Two meshing gears, 46.8 mm across and 4 mm thick, join the elbows of a vacuum robot's arm, and this part closes their case from below. Datum is the middle between the gear axes, which lie at (±23, 0), and the gears' middle plane. On each axis it holds a flanged bearing, 26 mm outside and 5 wide, with its flange of 28 by 1.1 mm underneath. Other arms sweep past 7.5 mm below the datum plane; within 19 mm of each gear axis they are recessed to 8.1 mm below it. The case above has 2.5 mm dowel holes at (0, ±13.5), an M3 screw at (0, 20), and two M2.5 screws at (±7.5, -21.3) that pass on down to a wire guide. A bundle of leads, 6 mm thick, rises at (0, -27.5). In a crash one bearing takes 1360 N sideways. 300 are built a year.

The gears reach 2 mm below the datum plane and the arms pass at 7.5 mm, so a flat plate 4 mm thick fits: 0.5 mm under the gears and 1 mm over the arms. The bearings' flanges reach down to 7.6 mm, 0.5 mm over the arms' recesses. It is milled from 6061.

- **Outline.** Two ends of 25.5 mm radius round the pivots make it 97 by 51 mm. They cover the gears and leave 12.5 mm of wall round each bearing.
- **Bearing seats.** They go right through at 25.992 mm, a light press for the 26 mm rings. Between the chamfers 3.3 mm of each seat carry, so a crash presses with 1360/(26 × 3.3) = 16 MPa.
- **Dowel holes.** They are 2.48 mm, so the pins stay in the lid and the case slides over them. They are held to 0.015 mm, because they line up each pivot's two bearings.
- **Screws.** The M3 hole is tapped, and the M2.5 holes give clearance.
- **Notch.** It is 9 mm wide and 3 mm deep, and keeps the edge 2 mm off the leads.

The model, in CadQuery:

```python
"""Link lid. The gears' middle plane lies at z = 30."""

import cadquery as cq

CLEARANCE = {2: 2.4, 2.5: 2.9, 3: 3.4, 4: 4.5, 5: 5.5, 6: 6.6}
PRESS, RING_FIT = 0.02, 0.008  # interference of a pressed pin, and of a bearing's ring

SPAN = 46
LINK_END = 23.5
LINK_SEAM = 27.5
LINK_R = 25.5
LINK_NOTCH = (9, 3)
LINK_DOWEL_D = 2.5
ELBOWS = [(-SPAN / 2, 0), (SPAN / 2, 0)]
LINK_DOWELS, LINK_SCREW, GUIDE_SCREWS = [(0, -13.5), (0, 13.5)], [(0, 20)], [(-7.5, -21.3), (7.5, -21.3)]
PIVOT_BEARING = (17, 26, 5)
PIVOT_SEAT_D = PIVOT_BEARING[1] - RING_FIT

notch = (
    cq.Workplane("XY", origin=(0, -LINK_R, LINK_END))
    .rect(LINK_NOTCH[0], 2 * LINK_NOTCH[1])
    .extrude(LINK_SEAM - LINK_END)
    .edges("|Z")
    .fillet(2.1)
)

lid = (
    cq.Workplane("XY", origin=(0, 0, LINK_END))
    .slot2D(SPAN + 2 * LINK_R, 2 * LINK_R)
    .extrude(LINK_SEAM - LINK_END)
    .faces(">Z")
    .workplane(origin=(0, 0, LINK_SEAM))
    .pushPoints(ELBOWS)
    .hole(PIVOT_SEAT_D)
    .faces("<Z")
    .edges(cq.selectors.RadiusNthSelector(0))
    .chamfer(0.3)
    .cut(notch)
)

lid = (
    lid.faces(">Z")
    .workplane(origin=(0, 0, LINK_SEAM))
    .pushPoints(LINK_DOWELS)
    .hole(LINK_DOWEL_D - PRESS)
    .pushPoints(GUIDE_SCREWS)
    .hole(CLEARANCE[2.5])
    .pushPoints(LINK_SCREW)
    .hole(3)
)

result = lid
```
